We need a cross member for a welded steel chassis, two per station, 240 a year. It stiffens the deck under the post that carries a robot arm.

It fits between the inner faces of two side tubes, 340 mm apart, and fills the 60 mm between the deck above and a floor plate below. Both its ends butt against the side tubes and are welded shut. The floor plate goes on last and is plug welded to it through slots 12 mm wide and 50 long, centred 50, 170 and 290 mm from one end. The two members lie 70 mm apart, centre to centre.

The post can put a moment of 1070 N·m into the middle of the span, and in the worst case one member takes it all. The chassis is powder coated after welding.

A moment at mid-span gives half its value as bending on either side: 535 N·m. A 40 x 60 x 3 hollow section standing on edge has about 8.5 cm³, so the stress is 535 000 / 8500 = 63 MPa, well under S235's 235. It fills the 60 mm height exactly, and its 40 mm width leaves 30 mm between the two members and a good landing for the 12 mm plug welds.

The ends are sawn square at 340 mm, because they meet flat walls. Nothing else needs machining except a vent. Welding closes both ends, and hot air must get out, so I drill 4 mm through one side wall. It sits at mid-height, where bending stress is lowest, and 200 mm from the end, just past the middle plug weld, which stops at 195.

The part in build123d (millimetres):

```python
"""Base cross tube."""

import math
from build123d import *

BASE_TUBE = (40, 60, 3)
BASE_WIDTH = 420
DOWN = (Align.CENTER, Align.CENTER, Align.MAX)


def frame(origin, z_dir, x_dir=None):
    return Plane(origin=origin, z_dir=z_dir, x_dir=x_dir).location


def chamfered(points):
    """A closed outline whose corners (u, v, size) are cut off by that size."""
    out = []
    for before, corner, after in zip([points[-1], *points], points, [*points[1:], points[0]]):
        if len(corner) == 2:
            out.append(corner)
            continue
        for other in (before, after):
            share = corner[2] / math.dist(corner[:2], other[:2])
            out.append((corner[0] + (other[0] - corner[0]) * share, corner[1] + (other[1] - corner[1]) * share))
    return out


def half_section(points, plane=Plane.XZ):
    """The sketch of a turned shape, from its corners (radius, z)."""
    with BuildSketch(plane) as sketch:
        with BuildLine():
            Polyline(*chamfered(points), close=True)
        make_face()
    return sketch.sketch


def drill(places, diameter, depth):
    with Locations(*places):
        Cylinder(diameter / 2, depth, align=DOWN, mode=Mode.SUBTRACT)


def box_tube(section, length, mitred=False):
    """Hollow section along z from 0."""
    w, h, wall = section
    with BuildPart() as tube:
        with BuildSketch():
            RectangleRounded(w, h, 2 * wall)
            RectangleRounded(w - 2 * wall, h - 2 * wall, wall, mode=Mode.SUBTRACT)
        extrude(amount=length)
        if mitred:
            extrude(half_section([(-w / 2, 0), (w / 2, w), (w / 2, length - w), (-w / 2, length)]), h, both=True, mode=Mode.INTERSECT)
    return tube.part


def tube_vent(length):
    return frame((BASE_TUBE[0] / 2, 0, length / 2 + 30), (1, 0, 0))


length = BASE_WIDTH - 2 * BASE_TUBE[0]
mitred = False

with BuildPart() as tube:
    add(box_tube(BASE_TUBE, length, mitred))
    drill([tube_vent(length)], 4, BASE_TUBE[2])  # vent for welding

result = tube.part
```
